Sheets of this shape, 180,000 a year, form the 30 mm long stators of 3,000 five-phase stepper motors. All positions are from the motor's axis. Inside turns a 35 mm rotor with 50 teeth, and two end bells centre the stack with spigots of 35.15 mm that must sit without play. The bells are 60 mm square, slightly drafted, with 10 mm corner reliefs. Four M3 tie screws pass at (15.5, 25.5) mm and its quarter turns. Ten coils are wound in place by a needle; each needs a radial length from 20.3 to 24 mm and up to 3.6 mm of build beside its pole, over 1 mm of insulation. Opposite coils form one phase, and the phases must follow each other by a fifth of a tooth pitch.

At this number the sheet comes from a progressive die, in 0.5 mm electrical steel. The bore is 35.14 mm, finished by honing the bonded stack, since punched edges can't hold a 0.07 mm air gap.

Ten poles at 36° each carry four teeth at the rotor's 7.2° pitch. As 36° is exactly five pitches, evenly placed teeth would all align together. Each tooth group is therefore shifted by 1.44° against its neighbour, and opposite groups match. Twice round the bore the shift jumps back by 5.76°, which narrows the slot mouth to 1.8 mm; the needle has to pass there.

Poles are 4.8 mm wide. Shoe backs at 19.3 mm and yoke flats at 25 mm leave the coil its length plus insulation. Slot corners have 0.4 mm radii. The outline is 59.6 mm wide, flush with the drafted bells. Eight 3.4 mm holes are punched: four pass the tie screws, four pilot the strip and the stack.

The part in build123d (millimetres):

```python
"""Stator lamination."""

import math
from build123d import *

CLEAR_HOLE = {2.5: 2.9, 3: 3.4, 4: 4.5}
RELIEF = 10  # corner relief, along each side
RELIEF_R = 3
TIE_AT = (15.5, 25.5)  # one of four tie screws
SHEET = 0.5
STATOR_W = 59.6  # flush with the drafted bells
ROTOR_D = 35
AIR_GAP = 0.07
BORE_D = ROTOR_D + 2 * AIR_GAP
POLES = 10
PHASES = 5
POLE_STEP = 360 / POLES
POLE_W = 4.8
POLE_TEETH = 4
SHOE_R = 19.3  # axis to the back of a pole shoe
YOKE_R = 25  # axis to the yoke's inner flats
SLOT_R = 0.4
ROTOR_TEETH = 50
TOOTH_STEP = 360 / ROTOR_TEETH
TOOTH_GAP = 1.35
TOOTH_H = 0.9
SHOE_SPAN = 24.4  # degrees over four teeth


def tan(degrees):
    return math.tan(math.radians(degrees))


def turned(point, degrees):
    c, s = math.cos(math.radians(degrees)), math.sin(math.radians(degrees))
    return (point[0] * c - point[1] * s, point[0] * s + point[1] * c)


def polar(radius, degrees):
    return turned((radius, 0), degrees)


def pattern(point, count, start=0):
    return [turned(point, start + 360 * k / count) for k in range(count)]


TIE_HOLES = pattern(TIE_AT, 4)
SPARE_HOLES = pattern((-TIE_AT[0], TIE_AT[1]), 4)  # their mirror images, for the pilots: no screws stand here
POLE_ANGLES = [POLE_STEP * (k + 0.5) for k in range(POLES)]


def frame_outline(width):
    """The square with its four corners relieved."""
    with BuildSketch() as outline:
        Rectangle(width, width - 2 * RELIEF)
        Rectangle(width - 2 * RELIEF, width)
        fillet(outline.vertices(), RELIEF_R)
    return outline.sketch


def tooth_shift(k):
    """Each pole's teeth stand a fifth of a pitch further than its neighbour's; opposite poles form one phase."""
    return (k % PHASES - (PHASES - 1) / 2) * TOOTH_STEP / PHASES


def winding_slot(k):
    """The slot between pole k and the next, from the bore round to the bore."""
    def side(pole, way):
        shoe = tooth_shift(pole) + way * SHOE_SPAN / 2
        points = [polar(ROTOR_D / 2 - 1, shoe), (SHOE_R, SHOE_R * tan(shoe)), (SHOE_R, way * POLE_W / 2), (YOKE_R, way * POLE_W / 2)]
        return [turned(p, POLE_ANGLES[pole % POLES]) for p in points]
    return [*side(k, 1), turned((YOKE_R, YOKE_R * tan(POLE_STEP / 2)), POLE_ANGLES[k]), *side(k + 1, -1)[::-1]]


STATOR_GAPS = [a + tooth_shift(k) + (j - (POLE_TEETH - 2) / 2) * TOOTH_STEP for k, a in enumerate(POLE_ANGLES) for j in range(POLE_TEETH - 1)]

with BuildPart() as sheet:
    with BuildSketch() as plan:
        add(frame_outline(STATOR_W))
        for k in range(POLES):
            with BuildSketch(mode=Mode.SUBTRACT) as slot:
                Polygon(*winding_slot(k), align=None)
                fillet([v for v in slot.vertices() if min(math.dist((v.X, v.Y), p) for p in winding_slot(k)[2:7]) < 0.01], SLOT_R)
        Circle(BORE_D / 2, mode=Mode.SUBTRACT)
        with Locations(*[Rot(0, 0, a) * Pos(BORE_D / 2, 0) for a in STATOR_GAPS]):
            SlotOverall(2 * TOOTH_H, TOOTH_GAP, mode=Mode.SUBTRACT)
        with Locations(*TIE_HOLES, *SPARE_HOLES):  # tie screws; the spare four pilot the strip and the stack
            Circle(CLEAR_HOLE[3] / 2, mode=Mode.SUBTRACT)
    extrude(amount=SHEET)

result = sheet.part
```
